Three of a hexacopter's six arms need a member that joins the folding socket at the hub to the motor pod. All distances run from the floor of the socket's bore.

- The socket's bore is 25.1 mm wide and 38 mm deep, and the member is glued in. An M3 screw crosses it at 10 mm, through 3.4 mm holes in the socket, which is 30 mm across there.
- The pod's bore is 25.05 mm wide, from 320 to 354 mm. A 3 mm spring pin crosses it at 346 mm.
- Seen from the pod's end, that pin is turned 3° clockwise from the screw. This sets the rotor's lean.
- The rotor pulls up with 50 N at 406 mm, in flight after flight. The arm may give 3 mm there.
- Three leads of up to 3 mm run inside.
- On one arm in three, a ring of 25.1 mm bore clamps on at 159 to 173 mm.
- 450 a year, for outdoor use. Carbon fibre isn't available.

The bores call for a 25 mm round member with room for leads, so I take drawn 6061 tube. The worst bending is at the socket's mouth: 50 N × 368 mm = 18.4 N m. A 1 mm wall has a section modulus of 435 mm³, so the stress is 42 MPa, about half of what I allow for many load cycles. The tip rises 2.2 mm, within the 3 mm.

The tube is sawn to 354 mm and reaches both floors. A 3.4 mm hole clears the M3 screw, and a 3.1 mm hole passes the spring pin, which grips in the pod. Both are drilled in one jig, whose bushes stand 3° apart. The M3 screw alone doesn't hold that angle: with 0.4 mm of play over the tube's 25 mm and again over the socket's 30 mm, the tube can turn by up to 1.7° either way. So a greased 3.35 mm pin stands in for the screw until the glue has set, which leaves about 0.2°, whoever the fitter is. The cut edges are brushed inside and out, for the leads' sake, and the tube is anodised.

The model, in FreeCAD:

```python
"""Mirrored arm tube."""

import math
import FreeCAD as App
import Part
from FreeCAD import Vector

CANT = 3
SPRING_PIN_D = 3
ARM_D = 25
ARM_WALL = 1
ARM_LENGTH = 412
TUBE_START = 6
ARM_BOLT = 16
NECK_SEAT = -52
POD_PIN = -60
CLEAR = {2: 2.4, 2.5: 2.9, 3: 3.4, 4: 4.5}
SIDE = Vector(0, -1, 0)


def tube(d, wall, length):
    """Plain tube along z."""
    outer = Part.makeCylinder(d / 2, length)
    bore = Part.makeCylinder(d / 2 - wall, length)
    return outer.cut(bore)


def cross_pin(d, z, length, axis):
    """Cylinder centred on the tube's axis at height z."""
    return Part.makeCylinder(d / 2, length, Vector(0, 0, z) - axis * (length / 2), axis)


def pin_axis(cant):
    """Across the arm tube, along the pod's pin."""
    return App.Rotation(Vector(0, 0, 1), cant).multVec(SIDE)


cant = -CANT

part = tube(ARM_D, ARM_WALL, ARM_LENGTH + NECK_SEAT - TUBE_START)
bolt_hole = cross_pin(CLEAR[3], ARM_BOLT - TUBE_START, ARM_D + 1, SIDE)
pin_hole = cross_pin(SPRING_PIN_D + 0.1, ARM_LENGTH + POD_PIN - TUBE_START, ARM_D + 1, pin_axis(cant))

result = part.cut(bolt_hole).cut(pin_hole)
Part.show(result)
```
